Liquid enters a slot die from underneath, and this piece joins the customer's hose to the die. The hose ends in an ISO 2852 clamp ferrule: 50.5 mm flange, 20° back, gasket bead on a 43.5 mm circle, 22 mm bore. The die's flat underside has a 22 mm inlet on the same axis, with four M6 threads on a 45 mm square around it. The joint is sealed by an O-ring, 26 mm inside and 2.5 mm thick. Pressure is 10 bar, and the liquids are varnishes and adhesives in solvent, so residue must rinse out. The stand leaves 45 mm below the die for this piece. Thirty are needed a year.

Residue hides in steps, so the bore is a straight 22 mm from hose to die. 316L resists the solvents and electropolishes well. The shape is round apart from four holes, so it is turned from bar.

At the bottom is the standard ferrule, and above it a 25.4 mm neck about 10 mm long gives the clamp room. The neck wall is 1.7 mm, where 10 bar makes a hoop stress of only 6.5 MPa.

The top flange is 76 mm across and 8 mm thick. Its screws lie 31.8 mm from the axis, so a 10 mm M6 head passes the ferrule's rim with about 1.5 mm to spare and can be reached from below. The O-ring groove is 1.9 mm deep, a 24% squeeze, and the pressure inside it pushes on the four screws with about 0.75 kN in all. Total height is 26 mm.

The model, in build123d:

```python
"""Feed adapter."""

from math import radians, tan
from build123d import *

CLEAR = {4: 4.5, 5: 6, 6: 6.6, 8: 9, 10: 11, 12: 13.5}  # clearance holes by screw size; this piece uses M6
INLET_D = 22
ADAPTER_H, FLANGE_D, FLANGE_T, FLANGE_HOLES, NECK_D = 26, 76, 8, 45, 25.4
FERRULE_D, FERRULE_T, FERRULE_ANGLE, BEAD_CIRCLE, BEAD_R = 50.5, 2.85, 20, 43.5, 1.25
FERRULE_BACK = FERRULE_T + (FERRULE_D - NECK_D) / 2 * tan(radians(FERRULE_ANGLE))
ORING_BORE, ORING_CORD, ORING_GROOVE = 26, 2.5, (3.4, 1.9)

under = ADAPTER_H - FLANGE_T
with BuildPart() as adapter:
    with BuildSketch(Plane.XZ):
        Polygon((INLET_D / 2, 0), (FERRULE_D / 2, 0), (FERRULE_D / 2, FERRULE_T), (NECK_D / 2, FERRULE_BACK), (NECK_D / 2, under),
                (FLANGE_D / 2, under), (FLANGE_D / 2, ADAPTER_H), (INLET_D / 2, ADAPTER_H), align=None)
        with Locations((BEAD_CIRCLE / 2, 0)):
            Circle(BEAD_R, mode=Mode.SUBTRACT)
        with Locations(((ORING_BORE + ORING_CORD) / 2, ADAPTER_H)):
            Rectangle(ORING_GROOVE[0], 2 * ORING_GROOVE[1], mode=Mode.SUBTRACT)
    revolve(axis=Axis.Z)
    with GridLocations(FLANGE_HOLES, FLANGE_HOLES, 2, 2):
        Hole(CLEAR[6] / 2)

result = adapter.part
```
